This part carries the bearings and stator of a drone's outrunner motor and stands on a pod. Heights count from the pod's middle plane.
- Pod: top face at 22.5, with 8 mm seats 0.6 deep, radius 19, at 60°, 180°, 300°, and M4 screws from below. Cooling air enters between pod and motor.
- Lead grommets: 5 mm spigots, radius 29.3, at 159°, 180°, 201°, 222°, squeezed to 3 mm.
- Stator ring: bore 84.8 mm, heights 32.6 to 52.6, bonded. Its winding hangs down to 27 and out to radius 47, and is potted in place.
- Bearings: 12 × 24 × 6, at 28.4 and 46.7. The upper is held both ways; the lower floats on a 1.4 mm spring. In half of the motors, which pull away from the pod, the spring lies below it; in the others, which push toward the pod, it lies above, with a loose ring between it and the upper bearing's lower circlip.
- Turning parts: magnets and their ring from 32.5 up, outside radius 46.4; a 28.8 mm skirt down to 54.3.
- Load: 8 N m tilting, 105 N either way, 3.8 N m torque, 160 W of heat.
- Rain. 1,000 a year.

Heat and stiffness at low mass call for aluminium, here 6061-T6. The bearing bore and the stator seat are turned in one chucking, because the air gap depends on their running true. The rest is milled.

A column of 28 mm, 27.6 mm above the spokes, holds both bearings in one 24 mm bore. Two circlip grooves trap the upper bearing, and a 21 mm lip at the bottom backs the floating one's spring where that lies below; where it lies above, the lower circlip backs it through the loose ring. Six spokes, 1.4 mm thick and the full height of the carrier, join the column to a ring with a 0.95 mm wall inside the stator.

The floor is only 1.2 mm, but over each foot a pad rises to 30, which gives an M4 thread 8.1 mm long. The feet hold the base 3 mm clear of the pod. Air enters there, passes six curved slots and runs up between the spokes.

Round the edge a gutter with a 0.7 mm wall holds the potting resin and the lower end turns.

The part in build123d (millimetres):

```python
"""Motor base."""

import math
from build123d import *

POD_TOP_Z = 22.5
BASE_R, BASE_Z, BASE_TOP_Z = 48.5, 25.5, 32
FEET = 3
FOOT_ANGLE = 60
FOOT_CIRCLE_R = 19
FOOT_D = 7.9
FOOT_SINK = 0.6
BASE_WALL, BASE_FLOOR_Z, FOOT_PAD_Z, FOOT_PAD_R = 0.7, 26.7, 30, 23.5
INLETS, INLET_R, INLET_W, INLET_SPAN = 6, 36.6, 6.4, 34
LEAD_R, PHASE_ANGLES, SENSOR_ANGLE = 29.3, (159, 180, 201), 222
BUSH_HOLE = 5
CARRIER_R, CARRIER_BORE_R, CARRIER_TOP_Z, CARRIER_SHOULDER_R = 42.35, 41.4, 50, 42.75
SPOKE_W, SPOKE_ROOT_R, SPOKE_BLEND = 1.4, 14, 3.2
COLUMN_R, COLUMN_TOP_Z, LIP_D, LIP_Z = 13.8, 56, 21, 27
BEARING_D = 24
BEARING_W = 6
CLIP_T = 1.2
CLIP_GROOVE_D = 25.2
CLIP_GROOVE_W = 1.3
FIXED_Z = 46.7
CLIP_GROOVES_Z = (FIXED_Z - CLIP_T, FIXED_Z + BEARING_W - (CLIP_GROOVE_W - CLIP_T))
STACK_Z = 32.6
LEAD_IN = 0.3
UP = (Align.CENTER, Align.CENTER, Align.MIN)


def polar(r, angle, z=0):
    return Vector(r * math.cos(math.radians(angle)), r * math.sin(math.radians(angle)), z)


def level(z):
    return Plane.XY.offset(z)


def half_section(*corners):
    """A face in XZ from (radius, height) corners, to revolve."""
    return Face(Wire.make_polygon([(r, 0, z) for r, z in corners]))


def ring_section(bore_r, r, z0, z1, edge=0):
    if not edge:
        return half_section((bore_r, z0), (r, z0), (r, z1), (bore_r, z1))
    return half_section((bore_r + edge, z0), (r - edge, z0), (r, z0 + edge), (r, z1 - edge), (r - edge, z1), (bore_r + edge, z1), (bore_r, z1 - edge), (bore_r, z0 + edge))


FOOT_PLACES = [polar(FOOT_CIRCLE_R, FOOT_ANGLE + k * 360 / FEET) for k in range(FEET)]
LEAD_PLACES = [polar(LEAD_R, a) for a in (*PHASE_ANGLES, SENSOR_ANGLE)]


def bay_outline(inner_r=SPOKE_ROOT_R):
    """One bay between two spokes, about +x."""
    half = 180 / INLETS
    apex = SPOKE_W / 2 / math.sin(math.radians(half))
    with BuildSketch() as bay:
        Polygon((apex, 0), *((apex + p.X, p.Y) for p in (polar(2 * BASE_R, -half), polar(2 * BASE_R, half))), align=None)
        with Locations(Rot(0, 0, 180)):
            Circle(CARRIER_BORE_R, mode=Mode.INTERSECT)
            Circle(inner_r, mode=Mode.SUBTRACT)
        fillet(bay.vertices(), SPOKE_BLEND)
    return bay.sketch


def inlet_outline():
    """One air inlet, about +x."""
    with BuildSketch() as inlet:
        SlotArc(Edge.make_circle(INLET_R, start_angle=-INLET_SPAN / 2, end_angle=INLET_SPAN / 2), INLET_W)
    return inlet.sketch


c, seat = LEAD_IN, BEARING_D / 2
with BuildPart() as base:
    revolve(half_section(
        (LIP_D / 2, LIP_Z), (seat, LIP_Z), (seat, COLUMN_TOP_Z - c), (seat + c, COLUMN_TOP_Z), (COLUMN_R - c, COLUMN_TOP_Z),  # seat for 6901 bearings
        (COLUMN_R, COLUMN_TOP_Z - c), (COLUMN_R, CARRIER_TOP_Z),
        (CARRIER_R - c, CARRIER_TOP_Z), (CARRIER_R, CARRIER_TOP_Z - c), (CARRIER_R, STACK_Z), (CARRIER_SHOULDER_R, STACK_Z),
        (CARRIER_SHOULDER_R, BASE_FLOOR_Z), (BASE_R - BASE_WALL, BASE_FLOOR_Z), (BASE_R - BASE_WALL, BASE_TOP_Z), (BASE_R, BASE_TOP_Z),
        (BASE_R, BASE_Z + c), (BASE_R - c, BASE_Z), (LIP_D / 2, BASE_Z)), Axis.Z)
    for z in CLIP_GROOVES_Z:
        revolve(ring_section(seat - 1, CLIP_GROOVE_D / 2, z, z + CLIP_GROOVE_W), Axis.Z, mode=Mode.SUBTRACT)
    # Six bays leave the spokes; every second one keeps a pad over its foot
    for k in range(INLETS):
        bay = Rot(0, 0, FOOT_ANGLE + k * 360 / INLETS)
        extrude(level(FOOT_PAD_Z) * (bay * bay_outline()), CARRIER_TOP_Z - FOOT_PAD_Z, mode=Mode.SUBTRACT)
        extrude(level(BASE_FLOOR_Z) * (bay * bay_outline(SPOKE_ROOT_R if k % 2 else FOOT_PAD_R)), FOOT_PAD_Z - BASE_FLOOR_Z, mode=Mode.SUBTRACT)
    with BuildSketch(level(BASE_Z)):
        with PolarLocations(0, INLETS):
            add(inlet_outline())
        with Locations(*LEAD_PLACES):
            Circle(BUSH_HOLE / 2)
    extrude(amount=BASE_FLOOR_Z - BASE_Z, mode=Mode.SUBTRACT)
    with Locations(level(POD_TOP_Z - FOOT_SINK)), Locations(*FOOT_PLACES):
        Cylinder(FOOT_D / 2, BASE_Z - POD_TOP_Z + FOOT_SINK, align=UP)
        Hole(4 / 2, FOOT_PAD_Z - POD_TOP_Z + FOOT_SINK)  # M4

result = base.part
```
